- Small light-coloured field for the size marking, on the flap of a grey thigh cuff. It goes on the right leg only, so 300 a year are needed.
- Datum: the flap's upper edge.
- Rows of stitches run along the flap 11 mm and 17 mm below that edge. The outer row has to stay clear.
- The cloth under the tag is curved at about 79 mm radius, and flattens about 86 mm before the flap's end, measured on that cloth.
- It must be found at a glance in a dim store, and stand rubbing by carried loads, since it faces forward.

To be found in a dim store, the tag is cut from reflective tape, which is light against the grey cuff and throws a lamp's light back. The program counts its width along the cuff's lining, at 71.5 mm radius: 28 mm there is 28 × 79.5 / 71.5 = 31 mm in the tag, which is therefore cut at 31 × 24 mm. At that size it stays within the curved stretch of the flap and needs no shaping.

Its upper edge lies 16 mm below the flap's edge. That is 5 mm clear of the outer row of stitches, and just covers the inner one. One row round the tag, about 3 mm in from its edges, holds all four corners against rubbing and leaves a field of about 24.5 × 18 mm for the marking. The laser cuts it along with other tape pieces, so it needs no tool of its own.

The part in build123d (millimetres):

```python
"""Size tag, as worn. The origin lies behind the leg, level with the knee: flush with the inner face of the cuff's lining, 15 mm below the cuff's lower edge; the flap's upper edge is at y = 109.
Widths are counted along the lining, so the tag's 28 mm come to 31 mm on the outside of the flap.
"""

import math
from dataclasses import dataclass
from build123d import *

CLOTH = 1  # flame-retardant cotton of 320 g/m2 with its interfacing
LINING = 0.5  # spacer mesh
FOAM = 6  # EVA
PAD = LINING + FOAM + CLOTH
TAPE = 1  # webbing, binding, reflective tape and each half of a hook-and-loop fastener
LAP = PAD + 2 * TAPE  # from one padded panel to the next one that laps over it
BINDING_BACK = 2
STITCH_W, STITCH_DEEP = 0.8, 0.3  # the dent that a row of stitches pulls into the cloth; the thread is left out
STITCH_IN = 3
KNEE_X = 110
KNEE_Z = 490
LEG_SPLAY = 4.5
WAIST_Y, WAIST_Z = 108, 1130  # the hollow of the back
BACK_LEAN, HOLLOW_R = 9, 14
NAPE_V = 276
ARMHOLE_V = 205
ARMHOLE_SKEW, ARMHOLE_R, ARMHOLE_TURN = 25, 24, 45  # the edge above the armhole's dart turns in to meet the cuff
CHEST_DEPTH = 242  # inside the vest
BREAST_U, BREAST_R, BREAST_TURN = 12, 150, 17
SIDE_FLAP_V = (39, 135)
SIDE_FLAP_R, SIDE_FLAP_TURN = 25, 56
CORNER_U, CORNER_R, CORNER_TURN = 112, 34, 78
CHEST_FLANK_R, CHEST_FLANK_TURN, CHEST_CORNER_R = 260, 20, 42
CHEST_CUFF_GAP = 8
BELT_FLANK_R = 240
BELT_FLANK_TURN = 22
BELT_CORNER_R = 36
BELT_CORNER_TURN = 37
RUN = 8  # the straight between two rolls
CUFF_FLAT, CUFF_TURN, CUFF_FIRST = 12, 60, -16  # six rolls go round a leg; the first flat looks a little inward of straight back
THIGH_R, THIGH_V = 62, (15, 109)
FLAP_ROWS = (11, 17)
SIZE_TAG, SIZE_TAG_AT = (28, 24), 16


def sin(degrees):
    return math.sin(math.radians(degrees))


def cos(degrees):
    return math.cos(math.radians(degrees))


def tan(degrees):
    return math.tan(math.radians(degrees))


UP = Vector(0, 0, 1)


class Facet:
    """A flat stretch of the shape in which a piece is worn, with the rolled bends that lead on from it.
    The first facet is given by a plane and stands for the whole form. Patterns have u across, v up and heights off the wearer."""

    def __init__(self, plane=Plane.XY):
        self.place, self.frame, self.rolls, self.bend = Location(plane), Location(), [], None

    def roll(self, at, way, radius, angle, side=0, span=(-math.inf, math.inf)):
        """Rolls on from the flat point at, toward way: round the wearer if the radius is positive.
        side keeps the bend to one half of the pattern, and span to what lies between two darts."""
        facet = Facet()
        facet.bend = Roll(self.frame, Vector(at), Vector(way).normalized(), radius, abs(radius) * math.radians(angle), side, span, facet)
        facet.place, facet.frame = self.place, facet.bend.frame_at(facet.bend.length)
        self.rolls.append(facet.bend)
        return facet

    def onto(self, plane, radius, side=0):
        """Rolls on until it lies in that plane."""
        target = Plane((self.place * self.frame).inverse() * Location(plane))
        way = Vector(target.z_dir.X, target.z_dir.Y).normalized() * math.copysign(1, radius)
        angle = target.z_dir.get_angle(UP)
        corner = target.z_dir.dot(target.origin) / target.z_dir.dot(way)
        return self.roll(way * (corner - abs(radius) * tan(angle / 2)), way, radius, angle, side)

    def then(self, straight, radius, angle):
        """Runs straight on, and rolls again."""
        return self.roll(self.past(straight), self.bend.way, radius, angle)

    def round_bar(self, place, x, sense, radius, angle):
        """Rolls round a bar that lies at x in a buckle's or slide's place; the strap comes along that x axis, or against it."""
        at, ahead = (self.flat((place * Pos(x + step, 0)).position) for step in (0, sense))
        return self.roll(at, ahead - at, radius, angle)

    def past(self, straight=0):
        """The flat point so far past the bend that leads here."""
        return self.bend.start + self.bend.way * (self.bend.length + straight)

    def in_line(self, bend, point):
        """Where a strap that runs square through an earlier bend comes level with a flat point past this one."""
        return bend.start + bend.way * (point - bend.start).dot(self.bend.way) / bend.way.dot(self.bend.way)

    def plane(self, height=0):
        return Plane(self.place * self.frame).offset(height)

    def flat(self, point):
        """The flat point under a point of the product."""
        local = self.plane().to_local_coords(Vector(point))
        return Vector(local.X, local.Y)

    def frame_at(self, point):
        for bend in self.rolls:
            if bend.takes(point):
                return bend.frame_at(bend.along(point)) if bend.along(point) < bend.length else bend.next.frame_at(point)
        return self.frame

    def spot(self, u, v, height=0):
        """Where a flat point is worn, with z off the wearer."""
        return self.place * self.frame_at(Vector(u, v)) * Pos(u, v, height)


@dataclass
class Roll:
    """A rolled bend: it begins at start, runs toward way and takes up length of the flat."""
    frame: Location
    start: Vector
    way: Vector
    radius: float
    length: float
    side: int
    span: tuple
    next: Facet

    def along(self, point):
        return (point - self.start).dot(self.way)

    def takes(self, point, run=0):
        return self.along(point) > run and self.side * point.X >= 0 and self.span[0] < point.Y < self.span[1]

    def at_height(self, v):
        """Where a strap that runs square through this bend passes that height of the pattern."""
        return self.start + self.way * (v - self.start.Y) / self.way.Y

    def frame_at(self, run):
        turn = Location((0, 0, 0), UP.cross(self.way), math.degrees(run / self.radius))
        return self.frame * Pos(self.start - UP * self.radius) * turn * Pos(UP * self.radius - self.start - self.way * run)

    def point(self, point):
        run, reach = self.along(point), self.radius + point.Z
        return point + self.way * (reach * math.sin(run / self.radius) - run) + UP * reach * (math.cos(run / self.radius) - 1)

    def curve(self, edge, backward=False):
        first, last = (edge @ 1, edge @ 0) if backward else (edge @ 0, edge @ 1)
        run = abs(self.along(last) - self.along(first))
        if edge.geom_type == GeomType.LINE and run < 1e-6:
            return Edge.make_line(self.point(first), self.point(last))
        if edge.geom_type == GeomType.LINE and edge.length - run < 1e-9:
            return Edge.make_three_point_arc(self.point(first), self.point(edge @ 0.5), self.point(last))
        steps = 2 * math.ceil(4 + 12 * run / abs(self.radius))
        return Edge.make_spline([self.point(edge @ abs(backward - k / steps)) for k in range(steps + 1)], parameters=list(range(steps + 1)))

    def face(self, face):
        """A face of the flat piece, rolled."""
        heights = [corner.Z for corner in face.vertices()]
        if max(heights) - min(heights) > 1e-6:
            low, high = (edge for edge in face.edges() if abs((edge @ 0).Z - (edge @ 1).Z) < 1e-6)
            return Face.make_surface_from_curves(self.curve(low), self.curve(high, (low % 0.5).dot(high % 0.5) < 0))
        across = UP.cross(self.way)
        box = Plane(self.start, self.way, UP).to_local_coords(face).bounding_box()
        corner = self.start + across * (box.min.Y - 2) + UP * heights[0]
        runs = (box.min.X - 0.2, box.center().X, box.max.X + 0.2)
        drum = Face.extrude(Edge.make_three_point_arc(*(self.point(corner + self.way * run) for run in runs)), across * (box.size.Y + 4))
        rim, *holes = (Wire([self.curve(edge) for edge in wire.edges()]) for wire in (face.outer_wire(), *face.inner_wires()))
        patch = drum.split_by_perimeter(rim, Keep.INSIDE)
        for hole in holes:
            patch = patch.split_by_perimeter(hole, Keep.OUTSIDE)
        return patch


def parted(faces, bend, run):
    """The faces before and beyond a line across a bend."""
    line = Plane(bend.start + bend.way * run, z_dir=bend.way)
    before, beyond = [], []
    for face in faces:
        box = line.to_local_coords(face).bounding_box()
        parts = face.split(line, Keep.ALL) if box.min.Z < -1e-4 and box.max.Z > 1e-4 else [face]
        taken = [bend.takes(part.center(CenterOf.MASS), run) for part in parts]
        for part, goes in zip(parts if any(taken) else [face], taken):
            (beyond if goes else before).append(part)
    return before, beyond


def wrapped(faces, facet):
    result = []
    for bend in facet.rolls:
        faces, beyond = parted(faces, bend, 0)
        rolled, beyond = parted(beyond, bend, bend.length)
        result += [bend.face(face).moved(bend.frame) for face in rolled] + wrapped(beyond, bend.next)
    return result + [face.moved(facet.frame) for face in faces]


def worn(blank, form):
    """The flat piece wrapped on a form. It keeps its blank and form for the cutting table."""
    piece = Solid(Shell(wrapped(blank.faces(), form)))
    piece.blank, piece.form, piece.mirrored = blank, form, False
    return piece


def across(place):
    """The same place on the other side of the body."""
    plane = Plane(place)
    (x, y, z), run, out = plane.origin, plane.x_dir, plane.z_dir
    return Location(Plane((-x, y, z), (run.X, -run.Y, -run.Z), (-out.X, out.Y, out.Z)))


def oblong(us, vs, radius=0):
    (u0, u1), (v0, v1) = sorted(us), sorted(vs)
    return [(u0, v0, radius), (u1, v0, radius), (u1, v1, radius), (u0, v1, radius)]


def centred(size):
    return -size / 2, size / 2


def strip(start, end, width):
    """The pattern of a straight length of tape."""
    start, end = Vector(start), Vector(end)
    half = UP.cross(end - start).normalized() * width / 2
    return [(corner.X, corner.Y, 0) for corner in (start - half, end - half, end + half, start + half)]


def rim(pattern, closed=True):
    """The lines and arcs of a pattern, in order."""
    points, turns = [Vector(u, v) for u, v, _ in pattern], []
    for k, (point, (_, _, radius)) in enumerate(zip(points, pattern)):
        if not radius:
            turns.append((point, None, point))
            continue
        back, on = (points[k - 1] - point).normalized(), (points[(k + 1) % len(points)] - point).normalized()
        half = back.get_angle(on) / 2
        reach, sag = radius / tan(half), radius * (1 / sin(half) - 1)
        turns.append((point + back * reach, point + (back + on).normalized() * sag, point + on * reach))
    edges = []
    for (first, middle, last), following in zip(turns, turns[1:] + turns[:closed]):
        if middle is not None:
            edges.append(Edge.make_three_point_arc(first, middle, last))
        edges.append(Edge.make_line(last, following[0]))
    return edges


def outline(pattern):
    return Face(Wire(rim(pattern)))


def box_stitch(us, vs, cross=True):
    a, b, c, d = ((u, v) for u, v, _ in oblong(us, vs))
    return [[a, b, c, d, a, c], [b, d]] if cross else [[a, b, c, d, a]]


def border(us, vs):
    """The topstitch round a patch."""
    return box_stitch(*((low + STITCH_IN, high - STITCH_IN) for low, high in (sorted(us), sorted(vs))), cross=False)


def layer(pattern, form, height, thickness, windows=(), holes=(), hole=0, seams=()):
    """One layer of cloth, foam or sheet: cut to its pattern, stitched, and wrapped on its form at a height off the wearer."""
    with BuildPart() as blank:
        with BuildSketch(Plane.XY.offset(height)):
            add(outline(pattern))
            for window in windows:
                add(outline(window), mode=Mode.SUBTRACT)
            if holes:
                with Locations(*holes):
                    Circle(hole / 2, mode=Mode.SUBTRACT)
        extrude(amount=thickness, dir=UP)
        if seams:
            with BuildSketch(Plane.XY.offset(height + thickness)):
                add([outline(strip(*stitch, STITCH_W)) for seam in seams for stitch in zip(seam, seam[1:])])
            extrude(amount=STITCH_DEEP, dir=-UP, mode=Mode.SUBTRACT)
    return worn(blank.part, form)


RIGHT, LEFT = -1, 1
SIDES = (RIGHT, LEFT)
WAIST = Vector(0, WAIST_Y, WAIST_Z)
BACK_PLANE = Plane(WAIST, (-1, 0, 0), (0, cos(BACK_LEAN), -sin(BACK_LEAN)))
LOIN_PLANE = Plane(WAIST, (-1, 0, 0), (0, 1, 0))
FRONT_PLANE = Plane(WAIST - BACK_PLANE.z_dir * CHEST_DEPTH, (1, 0, 0), -BACK_PLANE.z_dir)
FRONT = Facet(FRONT_PLANE)
BREAST = {side: FRONT.roll((side * BREAST_U, 0), (side, 0), BREAST_R, BREAST_TURN) for side in SIDES}
BACK = Facet(BACK_PLANE)
LOIN = BACK.onto(LOIN_PLANE, -HOLLOW_R)
for side in (LEFT, RIGHT):
    CHEST_SIDE = BACK.roll((-side * CORNER_U, 0), (-side, 0), CORNER_R, CORNER_TURN, span=(0, ARMHOLE_V))
    CHEST_FLANK = CHEST_SIDE.then(RUN, CHEST_FLANK_R, CHEST_FLANK_TURN)
    CHEST_BREAST = CHEST_FLANK.onto(BREAST[side].plane(LAP), CHEST_CORNER_R)
    CHEST_END = CHEST_BREAST.onto(FRONT_PLANE.offset(LAP), BREAST_R + LAP).past(BREAST_U - CHEST_CUFF_GAP / 2).X
    WING_SIDE = LOIN.roll((-side * CORNER_U, 0), (-side, 0), CORNER_R, CORNER_TURN)
    WING_FLANK = WING_SIDE.then(RUN, BELT_FLANK_R, BELT_FLANK_TURN)
    WING_NOSE = WING_FLANK.then(2 * RUN, BELT_CORNER_R, BELT_CORNER_TURN)
for side in SIDES:
    BACK.roll((-side * CORNER_U, ARMHOLE_V), (-side * cos(ARMHOLE_SKEW), -sin(ARMHOLE_SKEW)), ARMHOLE_R, ARMHOLE_TURN, span=(ARMHOLE_V, NAPE_V))
BREAST_FLAT = CHEST_BREAST.rolls[0].start.dot(CHEST_BREAST.rolls[0].way) - CHEST_BREAST.past().X
for side, facet in BREAST.items():  # the front panel's side flaps turn where the cuffs do
    facet.roll(facet.past(BREAST_FLAT), (side, 0), SIDE_FLAP_R, SIDE_FLAP_TURN, span=(0, SIDE_FLAP_V[1] + BINDING_BACK + 1))
LEG = Pos(-KNEE_X, 0, KNEE_Z) * Rot(Y=LEG_SPLAY)


def cuff_form(axis, radius):
    """A cuff's facets by their number round the leg. Positive ones run outward and forward;
    negative ones run inward, and from -2 on are the flap, which laps over."""
    def plane(k):
        middle = Plane(axis * Rot(Z=CUFF_FIRST + k * CUFF_TURN) * Location(Plane.XZ.rotated((0, 0, 180))))
        return middle.offset(radius + CUFF_FLAT / 2 / tan(CUFF_TURN / 2) + LAP * (k < -1))

    facets = {0: Facet(plane(0))}
    for k in (1, 2, 3, 4, -1, -2, -3, -4):
        facets[k] = facets[k - (1 if k > 0 else -1)].onto(plane(k), radius + LAP * (k < -2))
    return facets


THIGH = cuff_form(LEG, THIGH_R)


def patch(width, vs, form, height):
    """A label patch with its stitched border."""
    return layer(oblong(centred(width), vs, STITCH_IN), form, height, CLOTH, seams=border(centred(width), vs))


middle, top = THIGH[-3].past(-SIZE_TAG_AT).X, THIGH_V[1] - FLAP_ROWS[1] + 1
us, vs = (middle - SIZE_TAG[0] / 2, middle + SIZE_TAG[0] / 2), (top - SIZE_TAG[1], top)

result = layer(oblong(us, vs), THIGH[0], PAD, TAPE, seams=border(us, vs))
```
